A toy robot's wheel axle is driven through this gear at half the speed of its gear motor. The motor's pinion has 17 teeth of module 0.5 with a 20° pressure angle, thinned by 0.075 mm, at a centre distance of 12.85 mm that includes 0.1 mm for bearing play. The axle is 2 mm thick and knurled, with a 3.2 mm flange that one face of the gear must rest against. Measured from that flange, the pinion's teeth cover the range from 0.6 mm on the flange's side to 5.4 mm on the gear's side, and a fixed wall stands at 6.4 mm. The flange's other face is 0.4 mm from the axle's fixed bearing. The motor can stall with 0.08 N m at the axle. The stage runs open, dry and indoors. Builders push the gear on by hand; 20,000 are made a year.

Half speed from 17 teeth gives 34 teeth, with a pitch diameter of 17 mm. Acetal runs dry, and moulding gives the teeth and the bore in one shot.

At stall the tooth force is 0.08 N m / 8.5 mm = 9.4 N. On a face 2 mm wide this bends the teeth with about 9.4 / (2 x 0.5 x 0.37) = 25 MPa, well within acetal's strength. The teeth are thinned like the pinion's, for 0.15 mm of backlash in all when the bearing play is closed.

A boss makes the gear 6 mm long. This steadies it on the thin axle, and its end stops 0.4 mm from the wall, as the flange does from the bearing, so the gear cannot wander out of mesh either way. Only a land of 2 mm grips, at 1.96 mm bore. The rest is 2.05 mm and guides, which keeps the push low. Inside the rim the web is 1.5 mm thick, so that the walls stay even.

The model, in build123d:

```python
"""Gear. Pressed on a knurl of the axle, with its flat face against the flange"""

from math import acos, cos, pi, radians, sin, tan
from build123d import *

LEAD_IN = 0.3
AXLE_D = 2
LAND_L, LAND_GRIP, GUIDE_BORE = 2, 0.04, 2.05  # the gear grips a knurl by a short land, which about 80 N seats; the rest of the bore guides
GEAR_T, BOSS_D, SEAT_L = 2, 6, 6
WEB_T = 1.5
GEAR_RIM = 2.2
ROOT_R = 0.35
DRAFT = 1
MODULE, PRESSURE_ANGLE, ADDENDUM, DEDENDUM, BACKLASH = 0.5, 20, 1, 1.4, 0.15
GEAR_TEETH = 34


def involute_teeth(teeth):
    """A spur gear's outline, with a tooth on +X."""
    pitch_r, alpha = MODULE * teeth / 2, radians(PRESSURE_ANGLE)
    base_r = pitch_r * cos(alpha)
    tip_r, root_r = pitch_r + MODULE * ADDENDUM, pitch_r - MODULE * DEDENDUM
    thickness = MODULE * pi / 2 - BACKLASH / 2

    def flank(r):
        roll = acos(min(base_r / r, 1))
        return thickness / (2 * pitch_r) + tan(alpha) - alpha - tan(roll) + roll

    def polar(r, angle):
        return r * cos(angle), r * sin(angle)

    radii = [root_r + (tip_r - root_r) * k / 4 for k in range(5)]
    step = 2 * pi / teeth
    with BuildSketch() as sketch:
        with BuildLine():
            for middle in (k * step for k in range(teeth)):
                rising = [polar(r, middle - flank(r)) for r in radii]
                falling = [polar(r, middle + flank(r)) for r in reversed(radii)]
                Spline(rising)
                ThreePointArc(rising[-1], polar(tip_r, middle), falling[0])
                Spline(falling)
                ThreePointArc(falling[-1], polar(root_r, middle + step / 2), polar(root_r, middle + step - flank(root_r)))
        make_face()
    return sketch.sketch


def stepped(*steps):
    """Half section of a bore or a shaft about Z, through steps of (diameter, z)."""
    with BuildSketch(Plane.XZ) as sketch:
        Polygon((0, steps[0][1]), *[(d / 2, z) for d, z in steps], (0, steps[-1][1]), align=None)
    return sketch.sketch


def spur_wheel(teeth, rim):
    """A toothed rim on a thinner web, with a boss for the axle."""
    with BuildPart() as wheel:
        extrude(involute_teeth(teeth), GEAR_T)
        with BuildSketch(Plane.XY.offset(GEAR_T)):
            Circle(MODULE * teeth / 2 - rim)
        extrude(amount=WEB_T - GEAR_T, taper=DRAFT, mode=Mode.SUBTRACT)
        with BuildSketch(Plane.XY.offset(WEB_T)):
            Circle(BOSS_D / 2)
        extrude(amount=SEAT_L - WEB_T, taper=DRAFT)
        fillet(wheel.faces().filter_by(Plane.XY).sort_by(Axis.Z)[1].edges(), ROOT_R)
    return wheel.part


land, top = AXLE_D - LAND_GRIP, LEAD_IN + LAND_L
with BuildPart() as gear:
    add(spur_wheel(GEAR_TEETH, GEAR_RIM))
    revolve(stepped((land + 2 * LEAD_IN, 0), (land, LEAD_IN), (land, top), (GUIDE_BORE, top + LEAD_IN), (GUIDE_BORE, SEAT_L)), Axis.Z, mode=Mode.SUBTRACT)

result = gear.part
```
